- Holds the bars, fuses and lead terminals that share out a drone's battery power: 44.4 V, over 200 A.
- Datum: top of an aluminium shelf, middle of the plus row; x forward, y to port.
- Plus bar: underside 22 mm up, 11 M5 terminals at x = 0, 15 mm apart.
- Fuses span from that bar to 10 M5 terminals at x = 30, 25 mm up, at the same places but for the middle one.
- Minus bar: underside 12 mm up, 12 terminals at x = 55, 15 mm apart.
- All leads leave forward, the plus ones over the minus row. The packs' bare lugs end at x = 60 (plus, underside 26 mm up) and x = 85 (minus, top 24.6 mm up).
- Shelf studs: M3 at x = 0 and 30, y = ±86.
- A lid lies 36 mm up, with holes at x = 15, y = ±87.
- Joints must stay tight when warm. A dropped lead must not bridge plus and minus.
- 30 a year.

Thirty-three terminals at three heights have to stand insulated on a metal shelf. In sintered PA12 they are 33 posts on one 3 mm floor, with no mould to pay for at 30 a year.

Nylon creeps when warm, and a joint clamped through it would loosen and heat up. So each post takes a headed brass insert, melted in, whose 1 mm head stands above the nylon. Bar, fuse or lug is clamped between the screw and that head, metal on metal, and the nylon only keeps it in place.

Posts are 12.8 mm across, twice the insert, which leaves 2.2 mm between neighbours on the 15 mm pitch. They are bored out to 1.2 mm above the shelf. A 1.5 mm wall, 25 mm high, runs the full 182 mm between fuse and minus rows. Alone it doesn't stop a loose plus lead: those leads leave forward over it, and the packs' bare lugs lie less than 5 mm above the minus screws. So the wall carries a 0.5 mm sheet of flame-retardant polypropylene, 182 x 65 mm, taped 20 mm down its rear face and folded forward over its top to x = 86, 1 mm past the minus lugs. It lies 25 to 25.5 mm up, between the minus lugs at 24.6 and the plus ones at 26. It is laid once the minus leads are on, and before the plus ones, which have to come off again before a minus screw can be reached. No pack is plugged in without it. The sheet is a piece of its own, cut and fitted at assembly; the model is of the nylon carrier alone.

Two 7 mm posts, 36 mm high, carry the lid. The floor is open between plus and fuse rows to save weight.

The model, in build123d:

```python
"""Power carrier. Each terminal is clamped between its screw and the head of an insert, so the nylon only holds it in place. A wall parts plus from minus; the insulating sheet that is taped to it and folded over the minus row is a piece of its own.
Drawn where it stands in the drone: the brief's datum is at (-527, 0, 586.2)."""

from build123d import *

SHELF_Z = 585
SHELF_THICK = 1.2
MINUS_BAR_X, FUSE_X, PLUS_BAR_X, TERMINAL_PITCH, BAR = -472, -497, -527, 15, (14, 3)
MINUS_HIGH, PLUS_HIGH, COVER_HIGH, CARRIER_WIDE, FOOT, TERMINAL_INSERT = 12, 22, 36, 182, 3, (6.4, 8, 9.5, 1)  # the insert's body and head
CARRIER_STUDS, COVER_POSTS = [(x, y) for x in (PLUS_BAR_X, FUSE_X) for y in (-86, 86)], [(-512, -87), (-512, 87)]
SHELF_TOP = SHELF_Z + SHELF_THICK
Z = Vector(0, 0, 1)
CUT = Mode.SUBTRACT
CLEAR = {3: 3.4, 4: 4.5, 5: 5.5, 6: 6.6}


def block(x0, x1, y0, y1, z0, z1):
    return Solid.make_box(abs(x1 - x0), abs(y1 - y0), abs(z1 - z0), Plane((min(x0, x1), min(y0, y1), min(z0, z1))))


def rod(at, way, d, length):
    return Solid.make_cylinder(d / 2, length, Plane(at, z_dir=way))


def terminal_row(x, count):
    return [(x, TERMINAL_PITCH * (k - (count - 1) / 2)) for k in range(count)]


PLUS_POSTS, MINUS_POSTS = terminal_row(PLUS_BAR_X, 11), terminal_row(MINUS_BAR_X, 12)
FUSE_POSTS = [(FUSE_X, y) for _, y in PLUS_POSTS if y]
PLUS_TOP = SHELF_TOP + PLUS_HIGH + BAR[1]
MINUS_TOP = SHELF_TOP + MINUS_HIGH + BAR[1]
POSTS = [(x, y, z) for spots, z in ((PLUS_POSTS, PLUS_TOP - BAR[1]), (FUSE_POSTS, PLUS_TOP), (MINUS_POSTS, MINUS_TOP - BAR[1])) for x, y in spots]
COVER_ENDS = (PLUS_BAR_X - 9, MINUS_BAR_X + 9)

(d, _, long, head), w, wall = TERMINAL_INSERT, CARRIER_WIDE / 2, (FUSE_X + MINUS_BAR_X) / 2
with BuildPart() as part:
    add([block(*COVER_ENDS, -w, w, SHELF_TOP, SHELF_TOP + FOOT), block(wall - 0.75, wall + 0.75, -w, w, SHELF_TOP, PLUS_TOP)])
    add(block(PLUS_BAR_X + 8, FUSE_X - 8, 12 - w, w - 12, SHELF_TOP, SHELF_TOP + FOOT), mode=CUT)
    add([rod((x, y, SHELF_TOP), Z, 2 * d, z - head - SHELF_TOP) for x, y, z in POSTS] + [rod((x, y, SHELF_TOP), Z, 7, COVER_HIGH) for x, y in COVER_POSTS])
    add([rod((x, y, z - head), -Z, d, max(long, z - head - SHELF_TOP - 1.2)) for x, y, z in POSTS] + [rod((x, y, SHELF_TOP + COVER_HIGH), -Z, 2.3, 10) for x, y in COVER_POSTS], mode=CUT)
    add([rod((x, y, SHELF_TOP), Z, CLEAR[3], FOOT) for x, y in CARRIER_STUDS], mode=CUT)

result = part.part
```
